- Closes a butane tank and carries the gas valve.
- Datum: valve axis is z, zero at the handle's base; x toward the thumb.
- Tank: SAN, rim at z 54.2, an oval 28.8 x 14.8 mm centred on x -7, wall 1.6 mm. A cross web ends at z 50; its drafted face is at x -6.4 there and at x -6.2 by z 33.4.
- Valve body: M6 x 0.5, from z 42 to 56.3; it turns 50° to set the flame.
- Valve seat below it: ø4.4 from z 37.46, with a 3 x 1 O-ring centred on z 38.76; ø4.8 from z 41 to 42.
- Under the seat lie a pad, squeezed to 0.26 mm, and a ø4 x 0.4 disc. Fuel must pass round the disc.
- Feed tube from above: ø2.5, with a ø3.1 x 0.8 collar.
- Handle ribs bear on the top at z 56.
- 12 bar in the tank lifts the head with 322 N.
- Yearly need: 2,000,000.

The tank's resin decides this one: ultrasonic welding wants the same plastic, so the head is moulded SAN. A 1 mm step drops inside the tank's wall to centre it, and a ridge 0.6 wide and 0.4 high melts into the rim. The weld is about 70 mm long: 322/(70 x 1.6) = 3 MPa.

At its edge, outside the step, the plate is 1.8 mm thick. Across its 11.6 mm span, 1.2 x 11.6²/12 over 1.8²/6 gives 25 MPa.

The valve sits in a well that hangs to z 33.4, ø8.4 at its foot and ø9.4 at the plate, clear of the web. From the top the bore steps down: M6 thread, ø4.6 for the seat, ø3.3 for the feed tube's collar and ø2.4 to grip the tube. The ø4.6 bore squeezes the 1 mm O-ring to 0.8 mm. A 1.2 mm wide notch across the floor at z 36.8 leads fuel round the disc.

The part in FreeCAD (millimetres):

```python
"""Tank head."""

import math

import FreeCAD as App
import Part
from FreeCAD import Vector

TIGHT = 0.05
TANK_Z = (11.5, 54.2)
TANK_SPAN = 14
TANK_R = 7.4
TANK_WALL = 1.6
TANK_DRAFT = 0.8
HEAD_TOP = 56
RIDGE_H = 0.4
RIDGE_W = 0.6
REFILL_X = -TANK_SPAN / 2
THREAD_D = 6
PITCH = 0.5
TAP_END = 41.3
WELL_D, WELL_STEP, WELL_FLOOR, WELL_FOOT, FEED_D, FEED_SEAT = 4.6, 40.4, 36.8, 33.4, 2.5, 35.6

Z_AXIS = Vector(0, 0, 1)


def turned(points):
    """A solid of revolution about z, from its (radius, z) corners."""
    corners = [Vector(r, 0, z) for r, z in points]
    profile = Part.Face(Part.makePolygon(corners + corners[:1]))
    return profile.revolve(Vector(0, 0, 0), Z_AXIS, 360)


def drafted_oval(width, top, height, taper):
    """An oval round the tank's two centres, drafted downwards from its top."""
    foot = top - height
    top_r = width / 2
    foot_r = top_r - height * math.tan(math.radians(taper))
    # a half cone at each end, and a straight middle between them
    end = Part.makeCone(foot_r, top_r, height, Vector(0, 0, foot), Z_AXIS, 180)
    end = end.rotated(Vector(0, 0, 0), Z_AXIS, -90)
    far_end = end.rotated(Vector(REFILL_X, 0, 0), Z_AXIS, 180)
    section = Part.makePolygon([
        Vector(0, -foot_r, foot), Vector(0, foot_r, foot),
        Vector(0, top_r, top), Vector(0, -top_r, top), Vector(0, -foot_r, foot),
    ])
    middle = Part.Face(section).extrude(Vector(-TANK_SPAN, 0, 0))
    return middle.multiFuse([end, far_end]).removeSplitter()


def tank_body(inset, foot, top):
    """The tank's drafted oval, inset from its outside."""
    return drafted_oval(2 * (TANK_R - inset), top, top - foot, TANK_DRAFT)


def valve_well():
    core, feed, floor = (THREAD_D - PITCH) / 2, (FEED_D - 2 * TIGHT) / 2, WELL_FLOOR
    well = turned([
        (0, WELL_FOOT), (feed, WELL_FOOT), (feed, FEED_SEAT), (feed + 0.45, FEED_SEAT),
        (feed + 0.45, floor), (WELL_D / 2, floor), (WELL_D / 2, WELL_STEP - 0.8),
        (core - 0.1, WELL_STEP), (core, WELL_STEP), (core, TAP_END),
        (THREAD_D / 2, TAP_END), (THREAD_D / 2, HEAD_TOP), (0, HEAD_TOP),
    ])
    # the notch leads the fuel round the disc
    r = 1.2 / 2
    x = (WELL_D - 0.1) / 2 - r
    outline = Part.Wire([
        Part.LineSegment(Vector(-x, -r, floor), Vector(x, -r, floor)).toShape(),
        Part.Arc(Vector(x, -r, floor), Vector(x + r, 0, floor), Vector(x, r, floor)).toShape(),
        Part.LineSegment(Vector(x, r, floor), Vector(-x, r, floor)).toShape(),
        Part.Arc(Vector(-x, r, floor), Vector(-x - r, 0, floor), Vector(-x, -r, floor)).toShape(),
    ])
    notch = Part.Face(outline).extrude(Vector(0, 0, -0.6))
    return well.fuse(notch).removeSplitter()


def weld_ridge():
    """The energy director under the head, which melts into the tank's rim"""
    middle = 2 * TANK_R - TANK_WALL
    outer = drafted_oval(middle + RIDGE_W, TANK_Z[1], RIDGE_H, 35)
    inner = drafted_oval(middle - RIDGE_W, TANK_Z[1], RIDGE_H, -35)
    return outer.cut(inner)


rim = TANK_Z[1]
result = (
    tank_body(0, rim, HEAD_TOP)
    .fuse(tank_body(TANK_WALL + 0.05, rim - 1, rim))
    .fuse(weld_ridge())
    .fuse(turned([(0, WELL_FOOT), (4.2, WELL_FOOT), (4.7, rim), (0, rim)]))
    .removeSplitter()
    .cut(valve_well())
    .removeSplitter()
)
Part.show(result)
```
